Close the front of a greenhouse cart and carry its two cameras. Behind it lie two 20 x 20 mm cross rails with edges rounded to 2 mm, 376 mm long, with centres 150 and 232 mm above the ground, joined by posts at 178 mm either side of the middle. From the middle (plus is the cart's right, facing forward) and the ground, in mm: M5 screws enter the rails' front at (0, 150) and (0, 232), and the upper rail's top at ±82 and ±178, 10 mm behind the front. A 99 x 23 mm camera takes M3 screws at (±22.5, 212); a bracket for a small one takes M4 at (−60.7, 186.7) and (−74.4, 167.1). Their leads pass 14 mm grommets for 2 mm sheet at (70, 210) and (−22, 176). The deck's lip hangs down to 250 mm. Drips and leaves brush past; 40 are needed a year.

The cameras weigh little, so the cover needs only to be stiff, smooth and quick to make at 40 a year. The grommets ask for 2 mm sheet. I choose 5052-H32, which bends well at a 2 mm inside radius and stands the damp bare.

One laser-cut blank takes three bends:

- **Top flange.** It lies on the upper rail and takes four M5 screws. Its top is at 244 mm, 6 mm under the deck's lip.
- **Side returns.** They cover the rail ends and posts. Their inner faces are 380 mm apart, so the 376 mm rails have 2 mm of play each side.

The returns stop at 238 mm and the flange ends at ±186 mm. This leaves an open corner where two bends would otherwise meet and tear.

All camera, grommet and frame holes are cut in the flat. The edges that hands and leaves meet are broken after bending.

The model, in OpenSCAD:

```openscad
// Nose cover.
// x = 0 is the inner face of its front; a flange lies on the upper cross rail, and a return covers each post.

$fn = 96;

SHEET_T = 2;
BAR = 20;  // 20 x 20 aluminium profile, slot 6
POST_Y = 178;
NOSE_Z = 232;
BUMPER_Z = 150;
NOSE_SCREW_Y = 82;
CAMERA_SCREWS = 45;
CAMERA_Z = 212;
ROW_CAMERA_AT = [-52, 166];
BRACKET_LEAN = 35;
BRACKET_SCREWS = [[19, -12], [19, 12]];
CAMERA_LEADS_AT = [[70, 210], [-22, 176]];
NOSE_GROMMET_D = 14;
CLEAR_3 = 3.4;
CLEAR_4 = 4.5;
CLEAR_5 = 5.5;

CROSS_HALF = POST_Y + BAR / 2;
NOSE_TOP = NOSE_Z + BAR / 2;
NOSE_BOTTOM = BUMPER_Z - BAR / 2;
NOSE_HALF = CROSS_HALF + SHEET_T;
NOSE_RETURN_TOP = NOSE_TOP - 2 * SHEET_T;
NOSE_FLANGE_HALF = CROSS_HALF - SHEET_T;
CAMERA_PLACES = [for (side = [-1, 1]) [side * CAMERA_SCREWS / 2, CAMERA_Z]];
NOSE_TOP_HOLES = [for (side = [-1, 1], y = [NOSE_SCREW_Y, POST_Y]) side * y];

eps = 0.1;

module discs(d, centres) {
    for (p = centres)
        translate(p) circle(d = d);
}

// The space inside the bent sheet, with the inside radius at its corners.
module inside(low, high) {
    offset(r = SHEET_T) offset(delta = -SHEET_T)
        translate([0, low]) square([2 * BAR, high - low]);
}

// The section of sheet around that space, kept above start and up to x = BAR.
module bent(low, high, start) {
    intersection() {
        difference() {
            offset(r = SHEET_T) inside(low, high);
            inside(low, high);
        }
        translate([-2 * SHEET_T, start])
            square([BAR + 2 * SHEET_T, high + 2 * SHEET_T - start]);
    }
}

module face_holes() {
    discs(CLEAR_5, [[0, BUMPER_Z], [0, NOSE_Z]]);
    discs(CLEAR_3, CAMERA_PLACES);
    translate(ROW_CAMERA_AT) rotate(180 - BRACKET_LEAN)
        discs(CLEAR_4, BRACKET_SCREWS);
    discs(NOSE_GROMMET_D, CAMERA_LEADS_AT);
}

module nose_cover() {
    difference() {
        union() {
            // front and top flange
            rotate([90, 0, 0])
                linear_extrude(2 * NOSE_FLANGE_HALF, center = true)
                    bent(NOSE_BOTTOM - BAR, NOSE_TOP, NOSE_BOTTOM);
            // front and side returns
            translate([0, 0, NOSE_BOTTOM])
                linear_extrude(NOSE_RETURN_TOP - NOSE_BOTTOM)
                    bent(-NOSE_HALF, NOSE_HALF, -NOSE_HALF - 2 * SHEET_T);
        }
        translate([-SHEET_T - eps, 0, 0]) rotate([90, 0, 90])
            linear_extrude(SHEET_T + 2 * eps) face_holes();
        translate([0, 0, NOSE_TOP - eps])
            linear_extrude(SHEET_T + 2 * eps)
                discs(CLEAR_5, [for (y = NOSE_TOP_HOLES) [BAR / 2, y]]);
    }
}

nose_cover();
```
